- Right wall of a robot's head cover, which must also close the cover's back above the beam.
- Welded to a front-and-roof strip, 95 wide and 1.5 thick, and to a left wall 1.5 thick that runs back to y 128.
- Datum: the strip's lower front edge, outside; y rearward, z up. Roof at z 286, front corner radius 30 outside.
- A beam passes behind: face at y 76, top at z 153.
- A motor with brake fills the upper part back to y 124. A moving drag chain starts at y 132.
- M3 threads in the head's plate at y 67, z 26, 184 and 212.
- Loads are handling only. Yearly need: 500.

Between the motor's end at y 124 and the chain at y 132 there are 8 mm for a back wall. A flange bent from this side fills that place and saves a separate piece with its own seam.

The blank is laser-cut from 1.5 mm 5052 and bent once. The flange's outside is at y 128, which leaves 2.5 mm to the brake and 4 mm to the chain. It runs across to the inner face of the left wall, where it is welded, and stands from z 158 up to the roof.

Below z 158 the wall stops at y 73, 3 mm before the beam. The front corner's 28.7 mm radius follows the inside of the rolled strip. Three 3.4 mm holes take the screws. Paint goes on after welding, so the seams can be dressed first.

The part in CadQuery (millimetres):

```python
"""Right head side."""

import cadquery as cq

CLEARANCE = {3: 3.4, 4: 4.5, 5: 5.5, 6: 6.6, 8: 9}
SHEET = 1.5
SEAM = 0.2
FACING_T = 2
BRIDGE_Y = 130
BEAM_FRONT = 50
GUIDE_15_TOP = 28
MINI_15_TOP = 16
SEAT_Z = 10  # rail seats of X and Y
X_CARRIAGE_Z, CARRIAGE_T = SEAT_Z + GUIDE_15_TOP, 10
RIB_H = 8
Z_MID = 640
HEAD_W = 95
HEAD_BOTTOM = 514
HEAD_TOP = 800
HEAD_R = 30
HEAD_FRONT, HEAD_SIDE, HOOD_BACK, HOOD_BOTTOM = 54, 127, 182, 672
HEAD_D, HEAD_H, HOOD_Z = HOOD_BACK - HEAD_FRONT, HEAD_TOP - HEAD_BOTTOM, HOOD_BOTTOM - HEAD_BOTTOM
Z_PLATE_T = 10
SLIDE_FACE = 8
SLIDE_T = 20
SLIDE_BACK = SLIDE_FACE - SLIDE_T
Z_SEAT = SLIDE_BACK - MINI_15_TOP
Z_PLATE_MID = Z_SEAT - Z_PLATE_T / 2
HEAD_SCREW_X = (-100, 58, 86)
WEB_Y = BRIDGE_Y + FACING_T + BEAM_FRONT
SLIDE_Y = WEB_Y - X_CARRIAGE_Z - CARRIAGE_T - RIB_H - Z_PLATE_T + Z_SEAT


def near(x, y, z):
    return cq.selectors.NearestToPointSelector((x, y, z))


def head_side(x, back, screws):
    side, eaves = HEAD_SIDE - HEAD_FRONT, HEAD_H - SHEET
    middle = x + SHEET / 2
    return (
        cq.Workplane("YZ", origin=(x, 0, 0))
        .polyline([(SHEET, 0), (side, 0), (side, HOOD_Z), (back, HOOD_Z), (back, eaves), (SHEET, eaves)])
        .close()
        .extrude(SHEET)
        .edges(near(middle, side, 0)).fillet(2)
        .edges(near(middle, side, HOOD_Z)).fillet(1)
        .edges(near(middle, SHEET, eaves)).fillet(HEAD_R - SHEET + SEAM)
        .faces(">X").workplane(origin=(0, 0, 0))
        .pushPoints([(SLIDE_Y - Z_PLATE_MID - HEAD_FRONT, Z_MID + up - HEAD_BOTTOM) for up in screws])
        .hole(CLEARANCE[3])
    )


half, flat = HEAD_W / 2, HEAD_D - 10
hood_top = HEAD_H - SHEET
hood_mid = (HOOD_Z + hood_top) / 2

flange = (
    cq.Workplane("XY", origin=(0, 0, HOOD_Z))
    .polyline([
        (half, flat),
        (half, HEAD_D),
        (SHEET - half, HEAD_D),
        (SHEET - half, HEAD_D - SHEET),
        (half - SHEET, HEAD_D - SHEET),
        (half - SHEET, flat),
    ])
    .close()
    .extrude(hood_top - HOOD_Z)
    .edges(near(half, HEAD_D, hood_mid)).fillet(2 * SHEET)
    .edges(near(half - SHEET, HEAD_D - SHEET, hood_mid)).fillet(SHEET)
)

result = head_side(half - SHEET, flat, HEAD_SCREW_X).union(flange)
```
